Cables pass up the middle of a robot's turret drive, through a motor shaft that turns at up to 800 rev/min. Something must keep them off that shaft. Heights are from the back of the reduction gear, positive toward the output.

- The motor shaft is hollow, with a 17.5 mm bore, and reaches from −45.5 to 10.
- The output flange has a 15.9 mm bore from 34 to 52. The part is held there and turns with the output, ±160°.
- At the lower end it carries an encoder ring of 15.9 mm bore and about 8 g, from −61.5 to −58.5. The ring must run true.
- The cables, one of 5 mm, three of 3 mm and one of 2.5 mm, need a clear circle of 13 mm.

We build 60 turrets a year.

The cables set the inside and the motor shaft sets the outside, so the wall has to be thin. A ground aluminium tube of 15.875 mm with a 0.9 mm wall leaves 14.1 mm for the cables and 0.8 mm of air to the spinning shaft.

The tube is ordered with its outside ground to 15.875 mm, +0/−0.02, because plain drawn tube can be about 0.1 mm over size and would then not enter the flange. It is sawn to 111.5 mm. Sawn ends are sharp, and the cables would rub on the lower edge as the turret turns. The bore's edge is therefore rounded to 0.4 mm at both ends before the tube is fitted, which leaves 0.5 mm of the wall flat. At 60 a year, turning so thin a tube from bar would only add cost.

The upper 16 mm lie in the output flange, with 0.03 to 0.05 mm of play on the diameter for adhesive. The lower end is level with the end of the encoder ring. Because 95.5 mm stand free, the tube is bonded in a jig that holds the far end true.

The part in build123d (millimetres):

```python
"""Turret guard tube."""

from collections import namedtuple
from build123d import *

RING_SEAT = 68
RING_TOP = 118
TURRET_HALF = 52
SHOULDER_SEAT = 2
ELBOW_SEAT = -86.5
ELBOW_BULGE = -136
SIDE_IN = 38
SIDE_COVER = 66.5
PILOT = 1.5
Reducer = namedtuple("Reducer", "size d length ratio spline cup cup_d circle count screw seat screw_length out_d out_circle out_count out_screw boss_circle boss_screw bore way tube")
LARGE = Reducer(32, 110, 57, 160, 14, 42, 81, 100, 8, 5, 48, 55, 80, 66, 8, 6, 40, 8, 22, 17.5, 15.875)
MEDIUM = Reducer(25, 85, 46, 160, 10, 34, 63, 75, 8, 4, 38, 45, 62, 50, 6, 6, 32, 6, 22, 17.5, 15.875)
SMALL = Reducer(20, 70, 38, 160, 7.5, 29, 51, 62, 12, 3, 29, 35, 50, 38, 6, 5, 24, 5, 18, 14, 12.7)
Stack = namedtuple("Stack", "stator height rotor can journal bearing brake")
TURRET_STACK = Stack(60, 16, 36, 74, 25, 37, 56)
ROLL_STACK = Stack(46, 12, 28, 58, 20, 32, 44)
STACK_FLOOR, LEAD_ROOM, BRAKE_LENGTH = 10, 7.5, 15
HEAD_HEIGHT = 10
AXES = {"x": Vector(1, 0, 0), "y": Vector(0, 1, 0), "z": Vector(0, 0, 1)}


def way(name):
    """A direction, from a name such as "-x" or from three numbers."""
    return AXES[name[1]] * (1 if name[0] == "+" else -1) if isinstance(name, str) else Vector(name).normalized()


def frame(origin, z, x=None):
    return Location(Plane(origin, x_dir=way(x), z_dir=way(z)) if x else Plane(origin, z_dir=way(z)))


def disc(d, at=(0, 0)):
    return Face(Wire.make_circle(d / 2, Plane((*at, 0))))


def pad(axis, start, end, *faces, mode=Mode.ADD):
    """Sketches the faces across an axis, and extrudes them from start to end."""
    with BuildSketch({"x": Plane.YZ, "y": Plane.XZ, "z": Plane.XY}[axis].offset(-start if axis == "y" else start)) as sketch:
        add(list(faces))
    extrude(sketch.sketch, amount=abs(end - start), dir=AXES[axis] * (end - start), mode=mode)


ELBOW_HEAD = frame((ELBOW_BULGE + 7, 0, 0), "+x", "-y")


def brake_place(stack):
    """In the reducer's frame: on the end of the can, with z pointing away from it."""
    return frame((0, 0, -STACK_FLOOR - 3 - stack.height - LEAD_ROOM), "-z", "+x")


GUARDS = {"Turret": (MEDIUM, BRAKE_LENGTH + HEAD_HEIGHT - brake_place(TURRET_STACK).position.Z), "Shoulder": (LARGE, TURRET_HALF + 5 - SHOULDER_SEAT),
          "Elbow": (MEDIUM, ELBOW_SEAT - ELBOW_HEAD.position.X - 7), "Forearm": (SMALL, BRAKE_LENGTH + HEAD_HEIGHT - brake_place(ROLL_STACK).position.Z),
          "Wrist": (SMALL, SIDE_COVER - 10 - SIDE_IN - PILOT)}
GUARD_WALL = 0.9
BORE_ROUND = 0.4  # at both ends, where the cables would rub on a sawn edge
joint = "Turret"

unit, behind = GUARDS[joint]
with BuildPart() as tube:
    pad("z", -behind, RING_TOP - RING_SEAT if joint == "Turret" else unit.length - 0.5, disc(unit.tube) - disc(unit.tube - 2 * GUARD_WALL))
    fillet(tube.edges().filter_by(GeomType.CIRCLE).group_by(SortBy.RADIUS)[0], BORE_ROUND)

result = tube.part
```
